- Closes the gap at the top of a fixed column stage, where a second stage slides up and down through it by 300 mm.
- Datum: the column's axis. The fixed stage is 160 by 164 mm, with M6 threads in its end at (±73, ±75).
- The moving stage is 117 by 150 mm, of aluminium. On each 150 mm side a rail 15 mm wide stands out to x = 67.5. It ends 47 mm below the stage's top, which is level with the fixed stage's top when the lift is down. Screw heads stand out to x = 61.3, as far as 53 mm either side of the middle.
- The robot's torso comes down to 15 mm above the fixed stage, and four of its screw heads, 8.5 mm wide at (±81.2, ±48), to 10 mm.
- It should keep fingers and larger dropped parts out of the guides, and must not scratch the moving stage if they touch.
- 100 a year.

A frame that may brush against aluminium should be softer than it and slippery, so I make it of acetal. It is a flat piece of 4 mm sheet and one laser cut, with no tool to pay for.

The opening follows the moving stage with 1 mm of play at front and back. At the sides it widens to 125 mm over the middle 116, which lets the screw heads by with about 1.2 mm. It widens again to 139 mm over the middle 19, for the rails, which pass with 2 mm outside them and on either side. A small screw with a head under 4 mm could still drop through beside the stage.

The rails' openings are that narrow because of fingers: at 34 mm they would leave gaps of 9.5 by 11 mm beside a rail, enough for a fingertip. Until the moving stage is 47 mm up, though, the rail is not in its opening at all, which by itself would then stand open 19 by 11 mm. So I ask the moving stage's designer for a plastic strip 12 mm wide and 47 mm long, out to x = 66.5, glued on from each rail's end to the stage's top. It passes with 3.5 mm on either side and 3 mm outside it. No slot is then over 4 mm wide. Without these strips the cap does not keep fingers out.

Front and back are left only 6 mm wide. That is enough, as the cap carries nothing. Four 6.6 mm holes in the corners take M6 button screws. Cap and heads together stand 7.3 mm high, about half the room under the torso. The torso's own screw heads clear the cap by 6 mm.

The model, in CadQuery:

```python
"""Outer cap."""

import cadquery as cq

CLEARANCE = {3: 3.4, 4: 4.5, 5: 5.5, 6: 6.6}
PORT_IN = 7
RAIL_WIDE, RAIL_HIGH = 15, 10
OUTER_X, OUTER_Y = 80, 82
MIDDLE_X, MIDDLE_Y = 58.5, 75
STOP_TAB = (14, 58)
CAP_T = 4


def centred(wide, high, r):
    """A plate as thick as the cap, with rounded corners."""
    return (
        cq.Workplane("XY")
        .box(wide, high, CAP_T, centered=(True, True, False))
        .edges("|Z")
        .fillet(r)
    )


cap = (
    centred(2 * OUTER_X, 2 * OUTER_Y, 2)
    .cut(centred(2 * MIDDLE_X + 2, 2 * MIDDLE_Y + 2, 1))
    .cut(centred(2 * (MIDDLE_X + RAIL_HIGH + 1), RAIL_WIDE + 4, 2))  # no room for a finger
    .cut(centred(2 * MIDDLE_X + 8, 2 * STOP_TAB[1], 2))  # lets the heads of its stop blocks' screws pass
    .faces(">Z")
    .workplane(origin=(0, 0, CAP_T))
    .rarray(2 * (OUTER_X - PORT_IN), 2 * (OUTER_Y - PORT_IN), 2, 2)
    .hole(CLEARANCE[6])
)

result = cap
```
